This is the outermost hoop of an exhaust fan's guard, one per fan, 20,000 a year. The guard hangs above head height and keeps large objects off the blades: a 60 mm ball must not pass on either side of the hoop.

All sizes are from the fan's axis. The drum's bore has a radius of 150 mm. The next hoop inward is of 3.5 mm wire at a mean radius of 90. Four 4 mm radial wires, 90° apart, carry the hoop on their room side; they are straight out to radius 141, then bend backward. Between the two hoops a fitter reaches through with a small L-key, and wants at least 35 mm there. The air is greasy and at times damp.

The hoop has to sit on the straight part of the radial wires, so its radius stays below 141 mm. The key's 35 mm pushes it outward. A mean radius of 133.5 mm suits both. It leaves 40 mm to the next hoop and about 15 mm to the bore, well under the ball's 60.

I use the same 3.5 mm wire as the next hoop, in S355, so one coil serves both. A length of π × 267 = 839 mm is cut, rolled and butt welded. The plain round section gives a small, definite contact at each crossing, which is what resistance welding needs. It is powder coated with the finished guard, so the crossings are covered as well.

The part in FreeCAD (millimetres):

```python
"""Outer guard ring."""

import FreeCAD as App
import Part
from FreeCAD import Vector

RING_WIRE = 3.5
OUTER_RING_R = 267 / 2

result = Part.makeTorus(OUTER_RING_R, RING_WIRE / 2)
Part.show(result)
```
